- Connects a drone's grain hopper to the spreader below it, and carries the spreader's motor in the middle of the grain flow.
- Datum: the lower end of the hopper's round spigot, 172 mm outside. A 4 mm foam gasket hangs from a land 23 mm above it.
- Motor: stands upright on the axis, shaft down, its face 2 mm above the datum. It has a 22 mm locating boss and four M3 threads on a 28 mm circle. A dust cover, 76 mm across, is fixed round it at three points on a 32 mm radius. The motor's lead, three AWG22 wires in a sleeve, comes down between the two, 21 mm from the axis.
- Spreader housing: meets the collar 7 mm below the datum, on four posts at 101 mm radius.
- Torque 1.5 N m, 2.5 peak. Grain to 6 mm passes at 40 kg a minute.
- The operator takes the hopper off by hand for cleaning.
- Abrasive, corrosive dust. 3,000 a year.

Ring, spokes and motor deck in one moulding keep the motor centred without assembly work. PA6-GF30 is stiff, and fertiliser doesn't corrode it.

The ring slips over the spigot with 0.8 to 1.1 mm of play, enough for the scatter of a hollow moulded hopper. Its top edge squeezes the gasket to 2.8 mm. Four M5 inserts, pressed in hot, take thumb screws through ring and spigot, so no tool is needed. Their holes are 6.4 mm wide, as the usual M5 insert needs; 6 mm would be 0.4 mm too small for it.

Three spokes hold the deck. They are only 4 mm wide and cover about 3 % of the passage, so grain has little to bridge on. The torque is well within their strength: 2.5 N m shared at 82 mm radius is about 10 N each. Over the 43 mm to the deck that bends a spoke with 33 MPa at most, a third of what damp PA6-GF30 bears. They end 1.5 mm below the spigot, which therefore never rests on them.

The deck is 3 mm thick with a deep rim for stiffness, and a 6 mm hole lets the motor's lead out below. All but the four insert holes lie along the mould's opening; those four are drilled.

CAD program (build123d, mm):

```python
"""Spreader collar. Takes the hopper's spigot, and carries the gear motor on three spokes. The spigot's lower end, the brief's datum, is at z = 169."""

import math
from build123d import *

CUT = Mode.SUBTRACT
HERE = Location()
SIDE = Location(Plane.XZ)  # sketch in x and z, depth toward -y


def sin(a):
    return math.sin(math.radians(a))


def cos(a):
    return math.cos(math.radians(a))


def tan(a):
    return math.tan(math.radians(a))


def swung(x, y, a):
    return x * cos(a) - y * sin(a), x * sin(a) + y * cos(a)


def spot(place, *p):
    return (place * Pos(*p)).position


def way(place, *v):
    return spot(place, *v) - place.position


def rect(x0, x1, y0, y1, r=0):
    return [(x0, y0, r), (x1, y0, r), (x1, y1, r), (x0, y1, r)]


def hole(at, along, d, depth, **more):
    return {"at": list(at), "along": list(along), "d": d, "depth": depth, **more}


INSERT_D = 6.4  # hole for an M5 heat-set insert
SPIGOT_R = 86
SPIGOT_Z = 169
LAND_Z = 192
NECK_GASKET_T = 4
COLLAR_R, COLLAR_Z, DECK_TOP = 90, (162, LAND_Z - 0.7 * NECK_GASKET_T), 171
KNOB_Z, KNOB_ANGLES, KNOB_SEAT = 179, range(65, 360, 90), 93
POST_R = 101
POSTS = [swung(POST_R, 0, a) for a in range(0, 360, 90)]
DECK_PORT_X = 21.3
LEAD_NOTCH = 5
POD_SCREWS = [swung(32, 0, a) for a in (60, 180, 300)]
GEAR_MOTOR_SCREWS = [swung(14, 0, a) for a in range(45, 360, 90)]  # 36 mm planetary gear motor: M3 on a 28 circle


def sketch(points):
    """A face through the corners; a third number rounds that corner."""
    face = Face(Wire.make_polygon([p[:2] for p in points]))
    for x, y, r in (p for p in points if len(p) > 2 and p[2]):
        face = face.fillet_2d(r, [face.vertices().sort_by_distance((x, y, 0))[0]])
    return face


def prism(points, z0, z1, draft=0, on=HERE):
    """The outline at z0, drawn to z1 and narrowing by the draft."""
    solid = Solid.extrude(Pos(0, 0, z0) * sketch(points), (0, 0, z1 - z0))
    if draft:
        sides = [f for f in solid.faces() if abs(f.normal_at().Z) < 1e-6]
        solid = solid.draft(sides, Plane((0, 0, z0), z_dir=(0, 0, z1 - z0)), draft)
    return on * solid


def pad(points, z0, z1, draft=0, on=HERE, mode=Mode.ADD):
    if draft:
        add(prism(points, z0, z1, draft, on), mode=mode)
    else:
        extrude(on * Pos(0, 0, z0) * sketch(points), z1 - z0, dir=way(on, 0, 0, 1), mode=mode)


def turned(profile, on=HERE, mode=Mode.ADD):
    """Revolves (radius, z) corners about z."""
    revolve(on * SIDE * sketch(profile), Axis.Z.located(on), mode=mode)


def bosses(places, d, z0, z1, draft=0, on=HERE, mode=Mode.ADD):
    """Round bosses, or cored holes, d across at z0 and narrowing toward z1."""
    h, planes = abs(z1 - z0), [Plane((x, y, z0), z_dir=(0, 0, z1 - z0)) for x, y in places]
    add([on * (Solid.make_cone(d / 2, d / 2 - h * tan(draft), h, p) if draft else Solid.make_cylinder(d / 2, h, p)) for p in planes], mode=mode)


def boss(d, z0, z1, draft=0, on=HERE, mode=Mode.ADD):
    bosses([(0, 0)], d, z0, z1, draft, on, mode)


def drill(holes):
    """Holes, each to its own depth; threads are plain, at their major diameter."""
    for h in holes:
        on = Location(Plane(h["at"], z_dir=h["along"]))
        boss(h.get("ream", h["d"]), -1, h["depth"], on=on, mode=CUT)
        if "tap" in h:
            boss(h["tap"], -1, h["tap_depth"], on=on, mode=CUT)
        if "countersink" in h:
            boss(h["countersink"], 0, h["d"] / 2, 45, on, CUT)


KNOBS = [Rot(0, 0, a) * Pos(0, 0, KNOB_Z) * Rot(0, 90, 0) for a in KNOB_ANGLES]
COLLAR_HOLES = [hole(spot(p, 0, 0, KNOB_SEAT), way(p, 0, 0, -1), INSERT_D, 10) for p in KNOBS]
moulded = False

z0, z1 = COLLAR_Z
with BuildPart() as collar:
    turned([(82, z0), (97, z0), (96.9, z0 + 3), (COLLAR_R + 0.3, z0 + 3), (COLLAR_R, z1), (SPIGOT_R + 1.1, z1), (SPIGOT_R + 0.8, z0 + 3), (82.1, z0 + 3)])
    turned([(11.1, DECK_TOP - 3), (36, DECK_TOP - 3), (36.3, z0), (39, z0), (38.7, DECK_TOP), (11.05, DECK_TOP)])
    for a in (0, 120, 240):
        pad(rect(37, 84, -2, 2), z0, SPIGOT_Z - 1.5, 2, Rot(0, 0, a))
    for a in range(0, 360, 90):
        pad(rect(92, POST_R + 6, -7, 7, 4), z0, z0 + 3, 2, Rot(0, 0, a))
    for a in KNOB_ANGLES:
        pad(rect(COLLAR_R - 1.5, KNOB_SEAT + 0.1, -8, 8), z0 + 3, z1 - 2, 0.6, Rot(0, 0, a))
    bosses(POD_SCREWS, 7, DECK_TOP - 3, z0, 1)
    bosses(POD_SCREWS, 2.4, DECK_TOP, z0, mode=CUT)
    bosses(GEAR_MOTOR_SCREWS, 3.4, DECK_TOP, z0, mode=CUT)
    bosses([(DECK_PORT_X, 0)], LEAD_NOTCH + 1, DECK_TOP, z0, mode=CUT)
    bosses(POSTS, 4.6, z0, z0 + 3, -1, mode=CUT)
    if not moulded:
        drill(COLLAR_HOLES)

result = collar.part
```
